A robot's tool head turns on its wrist, and this ring closes the head's rear end round the joint. 200 a year.

Heights are from the wrist's end face, along the joint's axis.
- The wrist's end face is 110 mm across. A nose of 90 mm rises from it through the ring and must never touch it.
- The head turns ±180° and keeps a 1 mm seam to that face.
- A bought lip seal sits in the ring and wipes the face. Its heel is 103 mm outside, 3 mm wide and needs 3.5 mm of depth.
- The head's shell starts at 18 mm, 110 mm across outside and 105 mm inside, narrowing by about 0.11 mm in radius per mm. On one side a flat wall closes its inside, 50 mm from the axis.
- The ring stays with the shell for life.
- Coolant splash and knocks by hand; no other load.

With only a seal to carry and 200 a year, the ring is laser sintered in PA12, which needs no tool. It is painted, except for the seal's groove and the faces to be glued.

It runs from 1 to 18 mm, so it fills the space between seam and shell, and it is 110 mm outside to continue the shell's line. The 94 mm bore leaves 2 mm all round the nose.

The groove is 3 mm wide and 3.5 mm deep, with 0.5 mm chamfers that lead the heel in. It leaves 1.5 mm of wall inside and 3.5 mm outside.

A spigot 104 mm across and 2.5 mm high centres the ring in the shell. The gap for glue is 0.5 mm at its root and about 0.2 mm at its tip, where the shell has narrowed. The spigot is cut off flat 49.7 mm from the axis, which clears the shell's inner wall by 0.3 mm.

CAD program (CadQuery, mm):

```python
"""Head collar. The wrist's end face lies at z = 78, and +Z points from it into the head, which is -Z in the wrist's own axes."""

import cadquery as cq

SEAM = 1  # gap between two links

WRIST_ROLL_AT = 78
WRIST_ROLL_R = 55
COVER_WALL = 2.5
LEAD_IN = 0.5  # chamfer on pilots and seats

SEAL_W = 3
SEAL_DEPTH = 3.5


def seal_groove(outside):
    """Its outline as (radius, depth), from the outer edge to the inner."""
    c, outer, inner = LEAD_IN, outside / 2, outside / 2 - SEAL_W
    return [(outer + c, 0), (outer, c), (outer, SEAL_DEPTH), (inner, SEAL_DEPTH), (inner, c), (inner - c, 0)]


NOSE_R = 45
COLLAR_END = 96
POD_BACK = 50

HEAD_SEAL_D = 103

start, bore, r = WRIST_ROLL_AT + SEAM, NOSE_R + 2, WRIST_ROLL_R

collar = cq.Workplane("XY", origin=(0, 0, start)).circle(r).circle(bore).extrude(COLLAR_END - start)

# lip, cut flat in front of the pod
pod = cq.Workplane("XY").box(100, 200, 10, centered=(False, True, True)).translate((POD_BACK - 0.3, 0, COLLAR_END))
lip = (
    cq.Workplane("XY", origin=(0, 0, COLLAR_END))
    .circle(r - COVER_WALL - 0.5)
    .circle(bore)
    .extrude(2.5)
    .cut(pod)
)

groove = (
    cq.Workplane("XZ", origin=(0, 0, start))
    .polyline(seal_groove(HEAD_SEAL_D))
    .close()
    .revolve(360, (0, 0, 0), (0, 1, 0))
)

result = collar.union(lip).cut(groove)
```
